- Tyre for the driven wheel of an indoor serving robot.
- Hub: a plain aluminium cylinder, 124 mm in diameter and 42.5 mm wide, with small bevels at both edges.
- The axle stands 70 mm above the floor, which sets the outside diameter at 140 mm.
- Load 160 N; speed 1.2 m/s; drive and braking torque up to 10 N m.
- Floors are ceramic tile, often wet, with 5 mm strips. The robot turns on the spot many times an hour.
- The wheel housing leaves a radius of 76 mm and a width of 54 mm.
- It must not creep on the hub or need air.
- 4,000 a year.

Grip on tile comes first and the load is small, so the tyre is a solid ring of natural rubber, moulded in one piece. There is nothing to inflate.

Hub and axle height leave a wall of 8 mm. A bore of 124.1 mm would give the adhesive 0.05 mm all round, but moulding can't hold that: a rubber bore of this size varies by about ±0.7 mm, so some tyres would stand 0.4 mm off the hub all round and bond badly. The tyre is therefore moulded undersize, with a bore of 122.5 mm and an outside of 138.6 mm, and the program draws it so. Even the largest bore, 123.2 mm, is stretched tight on the hub, and the fitted tyre measures 140 mm. The bond has little to do: 10 N m at a 62 mm radius is 161 N, spread over some 16,000 mm², or 0.01 MPa. Grooves or keys in the hub would add machining for nothing.

At 42 mm wide it covers nearly the hub's full width and keeps at least 5 mm clear of the housing on each side. The tread is plain. Both outer edges are rounded to 6 mm, so that no sharp corner scrubs on the tile when the robot turns on the spot or meets a strip at an angle.

CAD program (CadQuery, mm):

```python
"""Tyre."""

import cadquery as cq

WHEEL_D = 140
WHEEL_W = 42
HUB_D = 124
BORE_UNDER, TREAD_UNDER = 1.5, 1.4  # the tyre is moulded so much smaller than hub and wheel, and stretched on the hub


def make_tyre():
    bore, tread, half = (HUB_D - BORE_UNDER) / 2, (WHEEL_D - TREAD_UNDER) / 2, WHEEL_W / 2
    return (
        cq.Workplane("XY")
        .workplane(offset=-half)
        .circle(tread)
        .extrude(WHEEL_W)
        .edges("%CIRCLE")
        .fillet(6)
        .faces(">Z")
        .workplane()
        .hole(2 * bore)
    )


result = make_tyre()
```
